- Gives two M6 bolts something to screw into inside an antenna mast, where no hand or spanner reaches.
- Mast: square steel tube 30 × 30 × 3 mm, inside corner radius 3 mm, open at its lower end, which is the datum. That end stands on a flat frame rail.
- The bolts come through a 4 mm frame plate and one mast wall, 25 and 49 mm above the datum. They are 16 mm long under the head.
- The piece must stay in place when the bolts are out.
- Load: a branch may drag on the mast with 100 N, 262 mm above the datum.
- Outdoors, with steady vibration.
- Yearly quantity: 300.

After 4 mm of plate and 3 mm of wall, 9 mm of each bolt is left. A flat bar 8 mm thick uses all but the last millimetre, which is eight turns of M6. As the machine drives, a branch drags along the plate, 225 mm above the middle of the two bolts. That 22.5 N m over their 24 mm spacing, with half of the 100 N, puts roughly 990 N across the upper bolt: 55 N/mm² in its 17.9 mm² core, which is little for a steel bolt. Straight off the plate, the branch's 26 N m about the mast's foot puts roughly 420 N of pull on the upper bolt, so the thread has ample reserve.

The tube is 24 mm wide inside, but its corner radii leave only 18 mm flat. A 16 mm wide bar lies flush against the wall between them.

The bar is 62 mm long. It starts at the tube's open end, where a weld can reach it, and runs 13 mm past the upper bolt. The weld is ground flush with that end, or the mast would not sit down on the rail and the bolts would miss their threads. It is S235, like ordinary tube, so it welds without trouble.

It is sawn from flat stock and welded in blank. The threads are then drilled and tapped through the mast's own holes, so they line up however the bar settled during welding.

CAD program (CadQuery, mm):

```python
"""Mast nut bar."""

import cadquery as cq

NUT_BAR, MAST_BAR_L = (16, 8), 62  # width and thickness; length from the mast's lower end
TUBE = 35
GUARD_LOW = 283
RAIL_H = 50
RAIL_Z = GUARD_LOW + TUBE
RAIL_TOP = RAIL_Z + RAIL_H
MAST_BOLT_Z = (393, 417)

MAST_BAR_TAPS = [(0, z - RAIL_TOP) for z in MAST_BOLT_Z]
d = 6

result = (
    cq.Workplane("YZ")
    .moveTo(0, MAST_BAR_L / 2)
    .rect(NUT_BAR[0], MAST_BAR_L)
    .pushPoints(MAST_BAR_TAPS)
    .circle(d / 2)
    .extrude(NUT_BAR[1])
)
```
